Liquid tank for a spraying drone, 300 a year. Datum: centre of its resting plane, y rearward.

It rests on four lengthwise cushions, 22 mm across and 60 mm long, centred at (±101, ±80), 11 mm down. Below the plane, a front rail's cable ties and rear clamps leave y = -132.6 to 131.6 free; from 51 mm down, a flow meter reaches forward to y = 106. Upright 16 mm legs stand at (±126, ±142). From 138 mm up they are held in sockets, which reach in to x = ±111.4. From 160 mm up the sockets' flanges reach in to x = ±67, with screw heads under them down to 157 mm up. The body's underside is 164 mm up, with 12 mm foam pads to be squeezed by a quarter; its rear edge is at y = 193.

The filler cap has a 38 mm thread and lifts off upward; a 25 mm spout must enter. The outlet cap has a 52 mm thread, with 94 mm of fittings below. Both have 4 mm pitch. The ground is 257 mm down; keep 40 mm clear.

It carries 10 litres (100 N) of crop chemicals. Hirers must not be able to overfill it, and nearly all of it must reach the outlet.

HDPE resists crop chemicals. At 300 a year I choose rotation moulding: its tool is cheap, and it makes a hollow part with both threads in one piece. Walls are 2.5 mm and corners well rounded.

The ends are 224 mm wide and pass the legs with 6 mm to spare. Their long top edges are rounded to 30 mm to clear the legs' sockets: 138 mm up that leaves 2.4 mm a side. Rounded to 22 mm they would leave 0.02 mm, and a rotation moulding can come out 1 mm wider a side. Between the legs the tank bulges to 268 mm; the bulge stops 123 mm up, just below the rounding. Both cost only air space. The tank's 155 mm height leaves 9 mm for the pads, and 2 mm under the flanges' screw heads.

A plinth under the floor, 180 x 261 mm and 18 mm deep, drops between the cushions and locates the tank without straps. Below it a sump narrows to the outlet, 110 mm down.

The filler stands at y = 224, clear of the body, with a 30 mm mouth. A duct falls from it into the tank at 20°. Once liquid covers the duct, about 105 mm up, air trapped above stops the filling. I estimate 10 litres then, out of 13.6 enclosed; a filling test must confirm it.

The model, in FreeCAD:

```python
"""Tank."""

import FreeCAD as App
import Part
from FreeCAD import Vector
from math import cos, radians, sin, tan

ARM_STEP = 60
ROOT_ROWS = (168, 186, 204)
LEG_OFFSET = 38
LEG_X = ROOT_ROWS[1] * cos(radians(ARM_STEP)) + LEG_OFFSET * sin(radians(ARM_STEP))
LEG_Y = ROOT_ROWS[1] * sin(radians(ARM_STEP)) - LEG_OFFSET * cos(radians(ARM_STEP))
RAIL_Z = 246
RAIL_D = 16
TEE_D = 21
TEE_BRANCH = 25
SIDE_RAIL_X = LEG_X - TEE_BRANCH
CUSHION_D = 22
TANK_Z, TANK_H, TANK_WALL = RAIL_Z + CUSHION_D / 2, 155, 2.5
TANK_L, TANK_W, BULGE_L, BULGE_W = 330, 224, 244, 268
OUTLET_D, OUTLET_END, NECK_LIP, TANK_BLEND = 52, -110, 7, 1.8
PLINTH_W, PLINTH_DROP, PLINTH_PLAY, TIE_T = 2 * SIDE_RAIL_X - CUSHION_D, 18, 1.5, 1.5
PLINTH_Y = (RAIL_D / 2 + TIE_T + PLINTH_PLAY - LEG_Y, LEG_Y - TEE_D / 2 - PLINTH_PLAY)
SUMP = [(81, -PLINTH_DROP), (77, -64), (OUTLET_D / 2, -87)]
FILLER_Y, FILLER_D, FILLER_W, FILLER_LOW, FILLER_SHOULDER, FILLER_END = 224, 38, 50, 84, 130, 150
FILLER_MOUTH, DUCT_D, DUCT_Z, DUCT_SLOPE = 30, 40, 108, 20  # at 10 litres the liquid covers the duct, and the air above it ends the filling
GASKET_T = 2
STRAINER_T = 0.5
NECK_PITCH, THREAD_H, THREAD_TIP, THREAD_PLAY, THREAD_AT = 4, 1.2, 0.9, 0.3, 10  # the thread starts that far from the cap's floor
RIDGE_AT = THREAD_AT + THREAD_PLAY * (1 + tan(radians(30)))  # a tight cap bears on the flank of the neck's thread
OUTLET_CAP_Z = TANK_Z + OUTLET_END - 2 * GASKET_T - STRAINER_T  # the strainer lies between two gaskets
FILLER_CAP_Z = TANK_Z + FILLER_END + GASKET_T


def polar(radius, angle):
    return radius * cos(radians(angle)), radius * sin(radians(angle))


def outline(points):
    """A closed outline in the XZ plane; a third number rounds that corner."""
    places = [Vector(p[0], 0, p[1]) for p in points]
    corners = []
    for i, (x, z, *radius) in enumerate(points):
        corner = places[i]
        if not radius:
            corners.append([corner])
            continue
        r = radius[0]
        before = (places[i - 1] - corner).normalize()
        after = (places[(i + 1) % len(places)] - corner).normalize()
        half = before.getAngle(after) / 2
        middle = (before + after).normalize()
        corners.append([corner + before * (r / tan(half)),
                        corner + middle * (r / sin(half) - r),
                        corner + after * (r / tan(half))])
    edges = []
    for corner, following in zip(corners, corners[1:] + corners[:1]):
        if len(corner) == 3:
            edges.append(Part.Arc(*corner).toShape())
        edges.append(Part.LineSegment(corner[-1], following[0]).toShape())
    return Part.Face(Part.Wire(edges))


def turned(profile):
    return outline(profile).revolve(Vector(0, 0, 0), Vector(0, 0, 1), 360)


def disc(d, low, high, y=0):
    return Part.makeCylinder(d / 2, high - low, Vector(0, y, low))


def block(x, y, z, radius):
    """A box between two limits each way, with all its edges rounded."""
    box = Part.makeBox(x[1] - x[0], y[1] - y[0], z[1] - z[0], Vector(x[0], y[0], z[0]))
    return box.makeFillet(radius, box.Edges)


def across(points, width):
    """A side outline, extruded evenly to both sides."""
    return outline(points).extrude(Vector(0, width, 0)).translated(Vector(0, -width / 2, 0))


def span(size):
    return -size / 2, size / 2


def blended(body, boss, radius):
    """The body with a boss, rounded where their skins meet."""
    skins = body.Shells[0], boss.Shells[0]

    def on_both(edge):
        middle = Part.Vertex(edge.valueAt((edge.FirstParameter + edge.LastParameter) / 2))
        return all(skin.distToShape(middle)[0] < 0.001 for skin in skins)

    whole = body.fuse(boss)
    return whole.makeFillet(radius, [e for e in whole.Edges if on_both(e)])


def thread_ridge(root, crest, tip, turns):
    """The ridge of a closure's right-hand 60 degree thread, between two radii."""
    foot = tip / 2 + abs(crest - root) * tan(radians(30))
    section = Part.makePolygon([Vector(root, 0, -foot), Vector(crest, 0, -tip / 2), Vector(crest, 0, tip / 2),
                                Vector(root, 0, foot), Vector(root, 0, -foot)])
    helix = Part.makeHelix(NECK_PITCH, turns * NECK_PITCH, crest)
    return Part.Wire(helix).makePipeShell([section], True, True)


def thread_turns(d, start, turns, y=0):
    """Single turns of a neck's thread."""
    turn = thread_ridge(d / 2 - THREAD_H - 0.2, d / 2, THREAD_TIP, 1)
    return [turn.translated(Vector(0, y, start + n * NECK_PITCH)) for n in turns]


def tank_form(wall=0):
    """The tank's closed skin, or the room at that depth under it."""
    (r0, z0), (r1, z1), (r2, z2) = SUMP
    low, high, neck = wall, TANK_H - wall, r2 - THREAD_H - wall
    blend = TANK_BLEND + wall

    ends = across([(wall - TANK_W / 2, low, 12 - wall), (TANK_W / 2 - wall, low, 12 - wall), (TANK_W / 2 - wall, high, 30 - wall),
                   (wall - TANK_W / 2, high, 30 - wall)], TANK_L - 2 * wall)  # the round top edges clear the legs' sockets
    ends = ends.makeFillet(10 - wall, [e for e in ends.Edges if abs(e.CenterOfMass.y) > TANK_L / 2 - wall - 0.01])

    bulge = block(span(BULGE_W - 2 * wall), span(BULGE_L - 2 * wall), (low + 14, high - 32), 14 - wall)  # its blend ends below the round top edges

    plinth = block(span(PLINTH_W - 2 * wall), (PLINTH_Y[0] + wall, PLINTH_Y[1] - wall), (wall - PLINTH_DROP, PLINTH_DROP), 6 - wall)

    filler = turned([(0, FILLER_LOW + wall), (FILLER_W / 2 - wall, FILLER_LOW + wall, 20 - wall),
                     (FILLER_W / 2 - wall, FILLER_SHOULDER - wall, 4.5 - wall), (0, FILLER_SHOULDER - wall)])
    filler = filler.translated(Vector(0, FILLER_Y, 0))
    run, fall = polar(2 * DUCT_D, DUCT_SLOPE)
    duct = Part.makeCylinder(DUCT_D / 2 - wall, 2 * DUCT_D, Vector(0, FILLER_Y, DUCT_Z), Vector(0, -run, -fall))
    filler = filler.fuse(duct)

    sump = turned([(0, z0 + wall), (r0 - wall * 0.8, z0 + wall), (r1 - wall * 0.9, z1 + wall * 0.65, 14 - wall), (neck, z2 + wall * 0.65, blend),
                   (neck, OUTLET_END + wall, 3.5 - wall), (0, OUTLET_END + wall)])
    filler_neck = disc(FILLER_D - 2 * (THREAD_H + wall), FILLER_SHOULDER - 10, FILLER_END - wall, FILLER_Y)

    part = ends
    for boss in (bulge, plinth, filler, sump, filler_neck):
        part = blended(part, boss, blend)
    if not wall:
        part = part.fuse(thread_turns(OUTLET_D, OUTLET_CAP_Z - TANK_Z + RIDGE_AT, range(2)))
        part = part.fuse(thread_turns(FILLER_D, FILLER_CAP_Z - TANK_Z - RIDGE_AT, range(-2, 0), FILLER_Y))
    return part


part = tank_form().cut(tank_form(TANK_WALL))
part = part.cut(disc(OUTLET_D - 2 * NECK_LIP, OUTLET_END, OUTLET_END + 2 * TANK_WALL))
part = part.cut(disc(FILLER_MOUTH, FILLER_END - 2 * TANK_WALL, FILLER_END, FILLER_Y))

result = part
Part.show(result)
```
